A robot's arm stands on a turret that its controller turns by 130 degrees to either side, at up to 15 degrees a second; should the controller fail, a fixed stop on the deck must catch the turret just beyond that, before its cables are torn. The turret's tail, which points backwards at rest, is a plate 15.9 mm thick with its underside 24 mm above the deck, and its sides run 54 and 50.5 mm from the turning axis; the rest of the turret sweeps a radius of 91.6 at that height. Ahead of the axis the 7.9 mm aluminium deck ends at 115 mm, the drive's clutch slips at 170 N m, the place is open to rain, and 40 are needed a year.

The stop has to stand between the swept radius of 91.6 mm and the deck's edge at 115. A block from 94 to 115 uses that space and clears the turret by 2.4.

Its width sets the angle. At 48 mm its inner corners meet the tail's sides at about 132 and 135 degrees, just past the controller's range.

It is 33 high, so it overlaps the plate's edge by 9 mm. At the corner the clutch's 170 N m becomes 170 / 0.08 = 2.1 kN, acting some 28 mm above the deck. Two M6 screws, 28 apart, go down through the block into the deck; the push tips the block outwards and sideways, and loads the worse-placed screw with about 3 kN.

The clutch doesn't limit the arm's own momentum. Stretched out with a load, the arm has roughly 30 kg m2, and at 15 degrees a second, or 0.26 rad/s, it brings 0.5 x 30 x 0.26^2 = 1 J. If arm and stop together give 0.5 mm at the corner, the drive's 2.1 kN adds another 1 J over that way. The push then peaks at 2 x 2 / 0.0005 = 8 kN, and the worse screw bears about 12 kN. A stainless M6 of class 70 yields at 20.1 x 450 = 9 kN, so the two screws must be zinc-plated steel of class 10.9, which yield at 19 kN.

One block a robot is simply milled from 6061 plate and anodised against the weather.

The model, in CadQuery:

```python
"""Turret stop."""

import cadquery as cq


def both(v):
    return -v, v


CLEAR = {3: 3.4, 4: 4.5, 5: 5.5, 6: 6.6, 8: 9, 10: 11}
STOP_X = (-115, -94)
STOP_HALF = 24
STOP_HIGH = 33
STOP_SCREWS = [(sum(STOP_X) / 2, y) for y in both(14)]


def make_turret_stop():
    """The turret plate's tail meets it just beyond the controller's range."""
    return (
        cq.Workplane("XY")
        .center(sum(STOP_X) / 2, 0)
        .rect(STOP_X[1] - STOP_X[0], 2 * STOP_HALF)
        .extrude(STOP_HIGH)
        .edges("|Z")
        .fillet(2)
        .cut(cq.Workplane("XY").pushPoints(STOP_SCREWS).circle(CLEAR[6] / 2).extrude(STOP_HIGH))
    )


result = make_turret_stop()
```
